Inside a water cannon's outlet, a round baffle is held in the middle of the stream by a 28 mm stem. Design the part that carries the stem from the pipe's wall.

It sits in a bore of 130 mm, on a ledge that leaves a 116 mm waterway. The nozzle's spigot, also with a 116 mm bore, comes down on it and stops 20 mm above the ledge. The stem stands on the downstream face, on the axis, and an M16 hexagon bolt holds it from upstream; the bolt's head is 24 mm across flats.

Water passes at 200 L/s. At worst, 14.4 bar on the 104 mm baffle pulls the stem downstream with 12 kN. The water may carry grit and foam agent. Quantity: 40 a year.

The part must hold 12 kN and block as little water as it can. I use three spokes between a hub and a ring, 8 mm wide across the flow and 20 mm deep along it.

Each spoke takes 4 kN over a free length of 43 mm. Only the hub holds its end straight, as the ring is just 6.8 mm wide and can roll between ledge and spigot. That is 172 N m on 533 mm³, or 322 MPa. Stainless 304 yields at about 210, so I use duplex stainless 1.4462, which yields at about 460 MPa, 1.4 times the stress. At 15 mm deep it would be 573 MPa and even that would yield, so I use the full 20 mm between ledge and spigot. The nozzle then keeps the ring in place, with no screws of its own. Rolled plate can be thicker than 20 mm and would hold the nozzle off its stop, so such plate is skimmed to 20 mm.

The hub is 30 mm across, just enough for stem and bolt head, with a 17.5 mm hole. The ring runs from 116 to 129.6 mm and stays out of the waterway. About 8,800 mm² remain open, so the water passes at 23 m/s. Corners have 4 mm radii. It is laser-cut from plate.

The part in build123d (millimetres):

```python
"""Baffle spider, cut from duplex stainless 1.4462: spokes of 304 would yield."""

from build123d import *

CUT = Mode.SUBTRACT
CLEAR = {3: 3.4, 4: 4.5, 5: 5.5, 6: 6.6, 8: 9, 10: 11, 12: 13.5, 16: 17.5, 20: 21}
NECK_BORE = 130
SPIDER_T = 20
NOZZLE_BORE = 116


def level(z):
    return Plane.XY.offset(z)


def rounds(d, places, depth, on=Plane.XY, mode=Mode.ADD):
    with BuildSketch(on) as s:
        with Locations(*places):
            Circle(d / 2)
    extrude(s.sketch, depth, dir=on.z_dir, mode=mode)


def holes(d, places, depth, on):
    """From the plane into the piece."""
    rounds(d, places, -depth, on, CUT)


O = [(0, 0)]


def window(r0, r1, spoke, count, corner):
    """The openings between the spokes of a spider."""
    with BuildSketch() as s:
        Circle(r1)
        Circle(r0, mode=CUT)
        with PolarLocations(r1 / 2, count, 180 / count):
            Rectangle(r1 + 2, spoke, mode=CUT)
        fillet(s.vertices(), corner)
    return s.sketch


STEM_D = 28

with BuildPart() as p:
    rounds(NECK_BORE - 0.4, O, SPIDER_T)
    extrude(window(STEM_D / 2 + 1, NOZZLE_BORE / 2, 8, 3, 4), SPIDER_T, mode=CUT)
    holes(CLEAR[16], O, SPIDER_T, level(SPIDER_T))

result = p.part
```
